This pipe takes solvent from a tee behind the pump to an elbow that leads up to the waste valve.

Datum: the point where the plain tube leaves the tee's nut seat. There the pipe heads along +y. It ends at x 265, y 68, z 136 (z is up), running along +x into the elbow. Both fittings are 3/4 in flare for 19.05 tube; each nut covers the first 7 of plain tube, and the flaring clamp wants 15 straight.

A valve stands in front, between x 133 and 213, with its back at y -2 and its top at z 103. Keep 20 clear of it.

Isopropanol or PGMEA, 15 to 40 °C, up to 6.9 bar. High purity: no pockets that trap gas, no extra joints. 60 a year.

PFA tube suits both solvents and the purity, and it can be bent hot and flared, so the pipe is one piece with no joint between its ends. I use 19.05 tube with a 1.6 wall. At 6.9 bar the hoop stress is 0.69 × 8.7 / 1.6 = 3.8 MPa.

Going straight up and then across would take two right-angle bends and 68 + 136 + 265 = 469 from corner to corner. I turn once from +y into a slope of 44 degrees, and once more to level, which cuts that to 388. The pipe never falls on its way to the elbow, so gas has no high pocket to collect in.

Both bends have a radius of 50. The first uses 50 of the 68 available and leaves 18 straight at the tee, enough for the clamp. The slope lies in the plane y 68, so the tube's near side is about 60 behind the valve.

The part in OpenSCAD (millimetres):

```openscad
// Waste branch.

$fn = 96;
eps = 0.01;

TUBE_D = 19.05;
TUBE_WALL = 1.6;
TUBE_BEND = 50;
TUBE_R = TUBE_D / 2;
BORE_R = TUBE_D / 2 - TUBE_WALL;
FLARE_R = TUBE_D / 2 + TUBE_WALL;
NOSE_L = 14;
LEG = 42;
NIPPLE = 22;
PUMP_PORT = 19;
RUN_Z = 237;
REAR_RUN_Y = 190;
PUMP_X = 375;
TEE_PITCH = 2 * LEG + NIPPLE;
WASTE_TEE_X = PUMP_X + PUMP_PORT + TEE_PITCH;
WASTE_X = 807;
WASTE_Y = 300;
WASTE_Z = 373;

points = [
    [WASTE_TEE_X, REAR_RUN_Y + LEG, RUN_Z],
    [WASTE_TEE_X, WASTE_Y, RUN_Z],
    [640, WASTE_Y, WASTE_Z],
    [WASTE_X - LEG, WASTE_Y, WASTE_Z]
];

slope = points[2] - points[1];
climb = atan2(slope.z, slope.x);          // angle of the sloping leg above X
setback = TUBE_BEND * tan(climb / 2);     // corner to tangent point of the upper bend

// A straight rod along Z; children continue from its far end.
module straight(r, length) {
    translate([0, 0, -eps]) cylinder(r = r, h = length + 2 * eps);
    translate([0, 0, length]) children();
}

// A bend from Z towards X; children continue from its far end.
module bend(r, angle) {
    translate([TUBE_BEND, 0, 0]) {
        rotate([90, 0, 180])
            rotate_extrude(angle = angle, $fn = 144)
                translate([TUBE_BEND, 0]) circle(r, $fn = 96);
        rotate([0, angle, 0]) translate([-TUBE_BEND, 0, 0]) children();
    }
}

// The whole run as a solid rod, with the child placed at both ends, its Z pointing inwards.
module run(r) {
    rotate([-90, -climb, 0]) {
        children();
        straight(r, norm(points[1] - points[0]) - TUBE_BEND)
            bend(r, 90)
                straight(r, norm(slope) - TUBE_BEND - setback)
                    rotate([0, 0, 90])
                        bend(r, climb)
                            straight(r, norm(points[3] - points[2]) - setback)
                                rotate([180, 0, 0]) children();
    }
}

module flare_outside() {
    rotate_extrude()
        polygon([[0, 0], [0, 1 - NOSE_L], [FLARE_R, 1 - NOSE_L], [FLARE_R, -2], [TUBE_R, 0]]);
}

module flare_inside() {
    rotate_extrude()
        polygon([[0, 0], [0, 1 - NOSE_L - eps], [TUBE_R, 1 - NOSE_L - eps],
                 [TUBE_R, -3], [BORE_R, -1], [BORE_R, 0]]);
}

difference() {
    run(TUBE_R) flare_outside();
    run(BORE_R) flare_inside();
}
```
